Two 6001 bearings (12 × 28 × 8) sit in the 27.98 mm bore of a track wheel that turns on a fixed axle. Measured from the bore's inner shoulder, they occupy 0 to 8 mm and 17 to 25 mm, and a screwed cap closes the bore at 34 mm. This part fills each of the two gaps and passes the cap's clamping force through the outer rings.

- It turns with the wheel, and mustn't touch the inner rings or the axle.
- In the outer gap a circlip on the axle reaches a diameter of 18.1 mm.
- It must drop into the bore by hand.
- Four per robot, 480 a year.

Both gaps are 9 mm, so one length serves for both. The outside is 27.8 mm, which slides into the bore with 0.18 mm to spare and keeps the ring centred on the bearing's outer race.

The bore is 24 mm. It leaves nearly 3 mm all round the circlip and keeps the end faces well away from the inner rings. The wall is then 1.9 mm, ample for the clamping of four small screws.

I part it off 6061 tube, so that hardly any bore has to be cut away. Lead-ins of 0.4 mm on the edges ease it past the mouth of the bore. The length is what matters: it must match the gap, or the cap leaves the outer rings loose.

CAD program (build123d, mm):

```python
"""Idler spacer."""

import math
from build123d import *

EDGE = 0.4  # lead-in on turned corners
WHEEL_W = 34
FLANGE_T = 2
IDLER_BEARING = (12, 28, 8)
WHEEL_LIP = 2
IDLER_SPACER = (WHEEL_W + FLANGE_T - WHEEL_LIP - 2 * IDLER_BEARING[2]) / 2


def length(steps):
    return sum(long for _, long in steps)


def contour(steps, inside=False, edge=EDGE):
    """The (radius, z) corners of a row of (diameter, length) steps, with a lead-in on each corner that stands out."""
    sign, points, z = -1 if inside else 1, [], 0
    for k, (d, long) in enumerate(steps):
        falls = [sign * (d - steps[j][0]) / 2 if 0 <= j < len(steps) else math.inf for j in (k - 1, k + 1)]
        a, b = (edge if fall >= 2 * edge and long > 3 * edge else 0 for fall in falls)
        points += [(d / 2 - sign * a, z)] + [(d / 2, z + a)] * bool(a) + [(d / 2, z + long - b)] * bool(b) + [(d / 2 - sign * b, z + long)]
        z += long
    return points


def half_section(outside, inside=None, edge=EDGE):
    """The sketch that a turned piece is revolved from."""
    bore = contour(inside, True, edge) if inside else [(0, 0), (0, length(outside))]
    with BuildSketch(Plane.XZ) as section:
        Polygon(*contour(outside, edge=edge), *bore[::-1], align=None)
    return section.sketch


def turned(outside, inside=None, edge=EDGE):
    with BuildPart() as piece:
        revolve(half_section(outside, inside, edge), Axis.Z)
    return piece.part


IDLER_SPACER_SIZE = [(IDLER_BEARING[1] - 0.2, IDLER_SPACER)], [(24, IDLER_SPACER)]

result = turned(*IDLER_SPACER_SIZE)
```
